- Nine loose steel snap domes lie on a keypad's circuit board. This layer keeps each one centred on its contact pads, and carries a thin film that holds them down.
- Datum: middle of the board's lower edge; x sideways, s upward. The board is 160 x 62 mm.
- Domes: 8 mm across. Four at s 19.3, x -65.2, -53.2, -41.2 and -29.2; five at s 23.5, x -11, 8, 27, 46 and 65.
- A dome's top is 0.31 mm above the board at its centre, and 0.21 mm at 2.5 mm from it.
- The film above has 5 mm holes over the domes. It must keep them in place without pressing on them.
- Standoffs reach up to s 7.1; the display begins at s 31.
- The layer has to stay put under key presses of about 4 N, at 10 to 40 °C.
- Yearly need: 3,000.

The layer's thickness decides whether the domes work. The film above laps over each dome from 2.5 mm outward, where the dome is 0.21 mm high. At 0.25 mm thick, the spacer leaves it 0.04 mm of play. A 0.20 mm spacer would let the film press on every dome.

I die-cut it from polyester film with adhesive on both faces. The lower face holds it to the board, and the upper one takes the film, so it needs no other fastening.

The pockets are 8.2 mm across, 0.1 mm clear all round an 8 mm dome. The dome can flatten freely but can't wander off its pads.

The strip is 152 x 18.5 mm. Its height leaves 3 mm of web above and below the pockets, so the film can be handled without tearing, and it ends 0.35 mm short of the display. Between neighbouring pockets at least 12 - 8.2 = 3.8 mm remains.

The model, in CadQuery:

```python
"""Dome spacer. Adhesive on both faces; its pockets centre the domes on their pads.
y = 0 lies 3 mm below the board's lower edge, so y = s + 3; z = 0 is the board's face"""

import cadquery as cq

FILM = 0.25
DIGIT_KEYS = [(-65.2 + 12 * i, 22.3) for i in range(4)]
MODE_KEYS = [(-11 + 19 * i, 26.5) for i in range(5)]
KEYS = DIGIT_KEYS + MODE_KEYS
DOME_D = 8
DOME_FILM = (152, 18.5)
DOME_FILM_S = 24.4
DOME_POCKET = DOME_D + 0.2

film = (
    cq.Workplane("XY")
    .center(0, DOME_FILM_S)
    .rect(*DOME_FILM)
    .extrude(FILM)
    .edges("|Z")
    .fillet(1)
)
pockets = cq.Workplane("XY").pushPoints(KEYS).circle(DOME_POCKET / 2).extrude(FILM)

result = film.cut(pockets)
```
